An outdoor robot's battery sits on a steel tray that closes its bay from below. This part keeps spray and dust out of that joint. Sizes are from the centre of the bay opening, x across and y to the rear.

- The opening reaches x ±178 and y ±78.
- The frame's flat underside runs on to x ±204 at the sides, y −90 in front and y +92 behind; the last few millimetres in front and behind are bends.
- Four posts, 8.7 mm in diameter, at (±187, ±60) stop the tray 4 mm below the frame.
- The tray's upturned side flanges stand at x ±205.5.
- The tray's front edge is bent down with a 6 mm outside radius, so its top is flat only from y −83 rearward.
- Midway along its front and rear edges the tray may sag by 0.5 mm.
- The tray comes off at each battery change, and the seal must stay with it.
- 100 a year.

The joint is a flat 4 mm gap that opens to 4.5 mm where the tray sags. Closed-cell foam follows that with little force. At 6 mm thick it is squeezed by 2 mm, a third, at the posts, and still by 1.5 mm, a quarter, at the sag.

It is laser-cut as one closed frame from self-adhesive sheet, so no corner has a butt joint to leak, and it needs no tool. The adhesive holds it to the tray.

At the sides the foam runs from x 194 to 203. That takes it outside the posts with 2.6 mm to spare and keeps it 2.5 mm off the tray's flanges. In front it is 8 mm wide and behind 10 mm, from the edge of the opening outward. Behind, that uses the flat of the land. In front, the outer 3 mm lie over the tray's bend, where the gap grows by up to 0.8 mm. Even at the sag the foam is still squeezed by 0.7 mm there, and the inner 5 mm lie on the flat. All corners have a 3 mm radius.

The part in OpenSCAD (millimetres):

```openscad
// Tray seal. Here y = 170 is the centre of the bay opening, and z = 0 is the face on the tray.

$fn = 96;

SIDE_X = 204;
STEP_Y = [80, 262];
BAY_Y = [92, 248];
TRAY_SCREW_X = 187;
TRAY_SEAL_T = 6;
eps = 0.01;

module rounded(x0, x1, y0, y1, radius) {
    translate([x0, y0])
        offset(r = radius)
            translate([radius, radius])
                square([x1 - x0 - 2 * radius, y1 - y0 - 2 * radius]);
}

difference() {
    linear_extrude(TRAY_SEAL_T)
        rounded(-SIDE_X + 1, SIDE_X - 1, STEP_Y[0] + 4, STEP_Y[1] - 4, 3);
    translate([0, 0, -eps])
        linear_extrude(TRAY_SEAL_T + 2 * eps)
            rounded(-TRAY_SCREW_X - 7, TRAY_SCREW_X + 7, BAY_Y[0], BAY_Y[1], 3);
}
```
